Small clips hold an air bellows on the cloth of a therapy glove. Each clip needs a firm counterpart under the cloth, so that its studs don't pull through.

Requirements, from the clip's middle:
- Two 2.8 mm studs come through, 3.3 mm each side, and end in conical heads 4.2 mm across.
- The clip pulls away from the hand with up to 16 N at every full curl.
- The cloth is 2 mm thick, and 1.4 mm where clamped.
- A sewn seam may run across the digit 5.5 mm ahead. Keep within 5 mm ahead and behind, and within 7 mm to each side.
- Knit or foam lies between the part and the skin. Heads and edges must not be felt.
- Damp from the skin.
- Quantity: 16,200 a year.

The job is to spread 16 N over soft cloth. A plate of 12 x 7 mm with rounded corners has about 60 mm² left around its two holes, so the cloth sees under 0.3 MPa. Its front edge stops 3.5 mm from the middle, 2 mm short of the seam.

The thickness follows from the heads. The 3 mm holes are countersunk at 90° to 4.2 mm, which takes 0.6 mm. At 1.2 mm the plate keeps another 0.6 mm of straight hole above the cone, and the staked heads lie flush.

Corners of R3 and a 0.6 mm round along the lower rim keep it from being felt through the knit.

Plain PA6 is tough and cheap, and damp does it no harm at this load. At this quantity it is injection moulded. The whole plate lies in one mould half, with two pins for the holes.

The model, in FreeCAD:

```python
"""Backing plate."""

import math

import FreeCAD as App
import Part
from FreeCAD import Vector

STUD_X = 3.3
STUD_HOLE = 3
HEAD_D = 4.2
PLATE_W, PLATE_T, PLATE_ENDS = 12, 1.2, (-3.5, 3.5)   # across the digit; its ends along it
STUDS = [(-STUD_X, 0), (STUD_X, 0)]
PAD_CORNER = 4


def oblong(width, ends, nose, corner):
    """An oblong along the digit, with a radius for its front corners and one for its rear ones."""
    x = width / 2
    y0, y1 = ends
    n = nose * (1 - math.sqrt(0.5))
    c = corner * (1 - math.sqrt(0.5))
    edges = [
        Part.LineSegment(Vector(-x + nose, y0, 0), Vector(x - nose, y0, 0)),
        Part.Arc(Vector(x - nose, y0, 0), Vector(x - n, y0 + n, 0), Vector(x, y0 + nose, 0)),
        Part.LineSegment(Vector(x, y0 + nose, 0), Vector(x, y1 - corner, 0)),
        Part.Arc(Vector(x, y1 - corner, 0), Vector(x - c, y1 - c, 0), Vector(x - corner, y1, 0)),
        Part.LineSegment(Vector(x - corner, y1, 0), Vector(-x + corner, y1, 0)),
        Part.Arc(Vector(-x + corner, y1, 0), Vector(-x + c, y1 - c, 0), Vector(-x, y1 - corner, 0)),
        Part.LineSegment(Vector(-x, y1 - corner, 0), Vector(-x, y0 + nose, 0)),
        Part.Arc(Vector(-x, y0 + nose, 0), Vector(-x + n, y0 + n, 0), Vector(-x + nose, y0, 0)),
    ]
    return Part.Face(Part.Wire([e.toShape() for e in edges]))


ends = PLATE_ENDS
thickness = PLATE_T
nose = PAD_CORNER
holes = STUDS

plan = oblong(PLATE_W, ends, nose - 1, PAD_CORNER - 1)
plate = plan.extrude(Vector(0, 0, -thickness))
plate = plate.makeFillet(0.6, [e for e in plate.Edges if e.CenterOfMass.z < -thickness + 0.01])

# 90 degree countersinks, open at the underside; the cones start 0.5 below it
sink = (HEAD_D + 0.02) / 2 + 0.5
for x, y in holes:
    plate = plate.cut(Part.makeCylinder(STUD_HOLE / 2, thickness + 2, Vector(x, y, -thickness - 1)))
    plate = plate.cut(Part.makeCone(sink, 0, sink, Vector(x, y, -thickness - 0.5)))

result = plate
Part.show(result)
```
